- The middle one of three dark panels on a cart's left side, from the side round to the back.
- Datum: cart centre on the floor; x to the back, y to the left, mm.
- Outer surface: flat side at y = 215; the back at x = 227 at z = 451, leaning in to x = 212 at z = 642. A 75 radius joins them.
- Neighbours: panels above and below end at z = 646 and 447, with a gap of 4. The white shell ends at about x = -23 to -26, with a gap of 1. The flat rear panel ends at y = 145, with a gap of 1.
- Behind it: a flat bonding sheet at y = 212, which laps 16 mm behind the front edge and 14 mm behind the upper and lower ones, and ends at x = 130; and a 20 mm boss to be bonded on at x = 105, z = 545.
- Knocks, leaning, disinfectant.
- 200 a year.

A panel of about 250 x 191 mm that wraps 69 mm round a corner doesn't earn an injection mould at 200 a year. It curves one way only, so 3 mm ABS sheet can be heated, draped over a simple tool and held there until it has set, and the wall stays 3 mm. Vacuum-forming would stretch the sheet down the corner, where 112 mm of wall would come from about 75 mm of sheet and average 3 x 75 / 112 = 2 mm. The panel is then routed to its outline.

The 3 mm wall puts the inner face at y = 212, flat on the bonding sheet. ABS bonds well to the sheet and to the boss, so no fastener shows outside.

The large corner radius is easy on the sheet, whose outer face stretches by only 1.5 / 73.5 = 2%. The panel stops at y = 146, which is 6 mm before the curve would run flat into the back. At that edge the surface still leans asin(6 / 75) = 4.6° from the direction in which it leaves the tool, so it comes off without extra draft.

Routing the edges after forming holds the 1 and 4 mm gaps better than a formed edge would. Dark paint finishes it.

By itself, the rear edge is too weak to lean on. Nothing stands behind the panel from x = 130 round to that edge, and as a cantilever of 3 x 191 mm, flat for about 14 mm and then curved, with E = 2200 MPa, it would give about 33 mm under 100 N there. The designer of the flat rear panel is therefore asked for a 1.5 mm steel lip on it, behind this edge over its whole height, from y = 145 to 156, with its face 5.5 mm under the back's outer surface. The inner face here is 4.8 mm under that surface at y = 156, and less toward the edge, so the lip clears it by 0.7 mm and the panel comes to rest on the lip after less than 1 mm. The lip reaches behind this panel, so the cart's side has to come off before the rear panel does. The model below is of the panel alone, without the rear panel's lip or the bonded boss.

The part in CadQuery (millimetres):

```python
"""Left middle inset."""

import math
import cadquery as cq

HALF_WIDTH, SHELL, SEAM_GAP = 215, 3, 1
BACK_X, BACK_KNEE, BACK_LEAN, EDGE_R = 240, 285, 4.5, 75
MIDDLE = 145  # half width of the deck and the rear panels
INSET_X, INSET_SPLITS, INSET_GAP = (-20, -32), (449, 644), 4  # front edge of the dark inset at its foot and top
INSET_FOOT = 306  # its lower edge: height at the front
FAR = 1100  # beyond the cabinet


def front_x(z):
    """The inset's front edge at height z."""
    return INSET_X[0] + (INSET_X[1] - INSET_X[0]) * (z - INSET_FOOT) / (FAR - INSET_FOOT)


# The cabinet's flat side that rolls over into the leaning back
lean = math.radians(BACK_LEAN)
across_back = cq.Plane(
    origin=(BACK_X, 0, BACK_KNEE),
    xDir=(math.cos(lean), 0, math.sin(lean)),
    normal=(-math.sin(lean), 0, math.cos(lean)),
)
roll_x, roll_y = -EDGE_R, HALF_WIDTH - EDGE_R  # centre of the rounded edge
outer = EDGE_R * math.sqrt(0.5)
inner = (EDGE_R - SHELL) * math.sqrt(0.5)
wall = (
    cq.Workplane(across_back)
    .moveTo(-300, HALF_WIDTH)
    .lineTo(roll_x, HALF_WIDTH)
    .threePointArc((roll_x + outer, roll_y + outer), (0, roll_y))
    .lineTo(-SHELL, roll_y)
    .threePointArc((roll_x + inner, roll_y + inner), (roll_x, HALF_WIDTH - SHELL))
    .lineTo(-300, HALF_WIDTH - SHELL)
    .close()
    .extrude(450)
)

# Seen from the side, the middle panel of the dark inset
bottom = INSET_SPLITS[0] + INSET_GAP / 2
top = INSET_SPLITS[1] - INSET_GAP / 2
edge = MIDDLE + SEAM_GAP
region = (
    cq.Workplane("XZ", origin=(0, edge, 0))
    .polyline([(front_x(bottom), bottom), (BACK_X, bottom), (BACK_X, top), (front_x(top), top)])
    .close()
    .extrude(-HALF_WIDTH)
)

result = wall.intersect(region)
```
